Please design the lower joint of a dropping funnel. It plugs into a flask neck with a standard taper 24/40 socket and carries the whole funnel, about 1.8 N empty and 3 N full, plus a seating push of up to 20 N.

Take its lower tip as 0:
- The ground fit is 20 mm across at 0 and 24 mm at 40 mm.
- At 43 mm it meets a borosilicate 3.3 chamber, 22 mm outside with a 1.8 mm wall, permanently and gas-tight.
- A drip tube hangs down the middle, 8 mm outside, narrowing below 16 mm to 5.4 mm at the tip, which ends at 0.5 mm. Gas from the flask rises around it, up to 3 mL/s, and drops must not touch the wall.
- A joint clip needs a ledge just above the fit.

It sees solvent vapour, vacuum and 150 °C. We build 400 a year.

It has to fuse to a borosilicate 3.3 chamber, so it is the same glass, tooled from tube on the lathe. The 24/40 taper is ground after the frame has been fused and annealed, which keeps the fit true.

The bore follows the taper over the lower half, from 16.4 mm near the tip to 18.4 mm at 20 mm, and runs straight from there into the chamber. The wall is about 1.8 mm at the thin end and grows to 2.8 mm at the top of the fit. Around the drip tip this leaves 5.5 mm all round for a hanging drop. The free area is at least 180 mm², so 3 mL/s of gas moves at under 20 mm/s.

Above the fit the outside steps from 24 to 22 mm, with rounded corners. The step is the clip's ledge and also lets the grinding tool run out. The plain length from there up to 43 mm is only 0.5 mm, less than the wall, so the flame seal softens the step too. The step must be tooled back to shape while the seal is still hot, before the frame is annealed.

The part in FreeCAD (millimetres):

```python
"""Cone."""

import math

import FreeCAD as App
import Part
from FreeCAD import Vector

TAPER = 1 / 20  # 1:10 on the diameter
JOINT_R, JOINT_L = 12, 40  # standard taper 24/40, cone and socket
JOINT_TIP = JOINT_R - JOINT_L * TAPER
CHAMBER_Z = 43
CHAMBER_R = 11
CHAMBER_WALL = 1.8
CONE_SEAT = [(JOINT_TIP, 0, 0.8), (JOINT_R, JOINT_L)]
CONE_SHOULDER = [(JOINT_R, 40.8, 0.6), (CHAMBER_R, 41.7, 1.8), (CHAMBER_R, CHAMBER_Z)]
ROOM_R = CHAMBER_R - CHAMBER_WALL
CONE_ROOM = [(JOINT_TIP - CHAMBER_WALL + 0.5, 0), (JOINT_TIP - CHAMBER_WALL, 0.5, 1), (ROOM_R, 20, 20), (ROOM_R, CHAMBER_Z)]
outline = CONE_SEAT + CONE_SHOULDER + CONE_ROOM[::-1]


def round_corner(before, point, after, radius):
    """Start, middle and end of the arc that rounds a corner."""
    u = (before - point).normalize()
    v = (after - point).normalize()
    half = u.getAngle(v) / 2
    reach = radius / math.tan(half)
    middle = point + (u + v).normalize() * (radius / math.sin(half) - radius)
    return [point + u * reach, middle, point + v * reach]


points = [Vector(0, point[0], point[1]) for point in outline]
corners = []
for i, point in enumerate(outline):
    if len(point) == 3:
        after = points[(i + 1) % len(points)]
        corners.append(round_corner(points[i - 1], points[i], after, point[2]))
    else:
        corners.append([points[i]])

edges = []
for i, corner in enumerate(corners):
    edges.append(Part.LineSegment(corners[i - 1][-1], corner[0]).toShape())
    if len(corner) == 3:
        edges.append(Part.Arc(*corner).toShape())

section = Part.Face(Part.Wire(edges))
result = section.revolve(Vector(0, 0, 0), Vector(0, 0, 1), 360)
Part.show(result)
```
